In a small motor the rotor's weight has to reach the end face of a bearing when the shaft stands upright. One part at each end of the rotor core bridges most of that distance.

Measured from the core's end face, along a 7.91 mm shaft:
- The bearing's face lies at 17.5 mm.
- Before it come a fibre washer 1 mm thick and 14 mm across, a 0.2 mm steel shim of 8 x 14 mm, and 0.15 mm of play.
- The core's copper end ring, 18 mm in bore, surrounds the first few millimetres.
- From 16 mm on, the part passes through a 15 mm hole in a fixed oil cup and must not touch it.
- Axial load: 10 N, turning with the shaft at 1,550 rpm, in oil mist.
- Quantity: 6,000 a year.

The length follows from the stack-up: 17.5 - 0.15 - 1 - 0.2 = 16.15 mm. The shim takes up the scatter, so an ordinary parting tolerance will do.

A plain sleeve is enough. I drill out and part it from mild steel tube, which gives square ends, and tumble off the burrs. A 10 N load on its 62 mm² is negligible, so strength doesn't set the wall.

The outside is 12 mm. That backs most of the shim's 14 mm face, clears the end ring by 3 mm all round, and leaves 1.5 mm to the edge of the fixed cup. The bore is 8.1 mm, so it slides over the ground shaft without scoring it and is still held close to centre. It needs no fixing of its own, since it is trapped between core and washer.

CAD program (CadQuery, mm):

```python
"""Spacer."""

import cadquery as cq

SKIRT = 27
BALL_L = 11
BALL_Z = -4
WASHER_T = 1
END_PLAY = 0.3
THRUST_Z = BALL_Z - BALL_L / 2 - END_PLAY / 2 - WASHER_T
SHIM_T = 0.2  # none to three at each end set the play
SPACER_D, SPACER_BORE, SPACER_L = 12, 8.1, SKIRT + THRUST_Z - SHIM_T

spacer = (
    cq.Workplane("XY")
    .circle(SPACER_D / 2)
    .circle(SPACER_BORE / 2)
    .extrude(SPACER_L)
)

result = spacer
```
